A robotic lawn mower of 7.2 kg drives and steers with two rear wheels on grass. Design the wheel; 40 are needed a year.

Distances run outward from the hub's mounting face.
- The axle's centre is 115 mm above the ground.
- The hub piece has a round face of 44 mm at 0. From it a 22 mm square, 32 mm long, stands outward and drives the wheel.
- Two 2.9 x 13 mm tapping screws, 17.5 mm either side of the axis, hold the wheel on. They need about 7 mm of bite in the hub piece.
- A fender surrounds the wheel: stay within 120 mm of the axis, and within 70 mm outward.
- Torque is 2.5 N m at peak; the whole mower, 71 N, may stand on one wheel.
- It must grip damp grass. Black surfaces reach 70 °C in the sun.

Axle height fixes the diameter at 230 mm. At 40 a year I print the wheel, in ASA because of the 70 °C.

It prints on its inner face without support. Grip comes from four staggered rows of 36 lugs, 6 mm high. Each lug's inner flank slopes, so it grows outward as it prints. The outermost 9 mm of the tread stays smooth, with a rounded shoulder.

The rim is 45 mm wide. Five spokes, 14 mm wide, sink from there to a hub 32 mm thick, flush with the end of the square; the windows between them save material.

The square hole is 22.2 mm, for a sliding fit. At 2.5 N m each face takes about 2500 / (4 x 7.3) = 86 N, only 0.25 MPa over half its width. The screws therefore just hold the wheel on. They clamp 6 mm at the bottom of 7 mm wells, which leaves 7 mm of their length for the hub piece.

The model, in build123d:

```python
"""Drive wheel. z runs along the axle, from the wheel's inner face outward."""

from build123d import *

SIDES = LEFT, RIGHT = -1, 1
CUT = Mode.SUBTRACT
WHEEL_D = 230
WHEEL_W = 45
RIM_IN_R, LUG_H, LUGS, LUG_ROWS, LUG_W = 86, 6, 36, 4, 9
SPOKES, SPOKE_W, SPOKE_PHASE, HUB_D, DISH = 5, 14, 46, 50, 13
HUB_SQUARE = 22
HUB_SCREW_R = 17.5
HUB_GRIP = 6
LOW = (Align.CENTER, Align.CENTER, Align.MIN)


def rods(places, d, start, end, mode=Mode.ADD):
    """A cylinder along the z axis of each place."""
    with Locations(*[p * Pos(0, 0, (start + end) / 2) for p in places]):
        Cylinder(d / 2, abs(end - start), mode=mode)


root, pitch, hub_face = WHEEL_D / 2 - LUG_H, 360 / LUGS, WHEEL_W - DISH
with BuildPart() as lug:  # its inner flank slopes, so that it prints without support
    with BuildSketch(Plane.YZ.offset(root - 1)):
        Rectangle(14, LUG_W - 0.2, align=(Align.CENTER, Align.MAX))
    with BuildSketch(Plane.YZ.offset(WHEEL_D / 2)):
        Rectangle(5, 2.5, align=(Align.CENTER, Align.MAX))
    loft()
with BuildPart() as wheel:
    with BuildSketch(Plane.XZ) as section:  # a round-shouldered rim; the spokes sink toward the hub
        Polygon((0, 0), (root, 0), (root, WHEEL_W), (RIM_IN_R + 2, WHEEL_W), (HUB_D / 2 - 2, hub_face), (0, hub_face), align=None)
        fillet(section.vertices().group_by(Axis.Y)[-1].sort_by(Axis.X)[-1], 6)
    revolve(axis=Axis.Z)
    with BuildSketch() as windows:
        Circle(RIM_IN_R)
        Circle(HUB_D / 2, mode=CUT)
        with PolarLocations(0, SPOKES, SPOKE_PHASE):
            Rectangle(WHEEL_D, SPOKE_W, align=(Align.MIN, Align.CENTER), mode=CUT)
        fillet(windows.vertices(), 6)
    extrude(amount=WHEEL_W, mode=CUT)
    with Locations(*[Location((0, 0, (row + 1) * LUG_W), (0, 0, (k + row % 2 / 2) * pitch)) for row in range(LUG_ROWS) for k in range(LUGS)]):
        add(lug.part)
    Box(HUB_SQUARE + 0.2, HUB_SQUARE + 0.2, WHEEL_W, align=LOW, mode=CUT)
    screws = [Pos(s * HUB_SCREW_R, 0, HUB_GRIP) for s in SIDES]
    rods(screws, 3.2, 0, -HUB_GRIP, CUT)
    rods(screws, 7, 0, WHEEL_W, CUT)

result = wheel.part
```
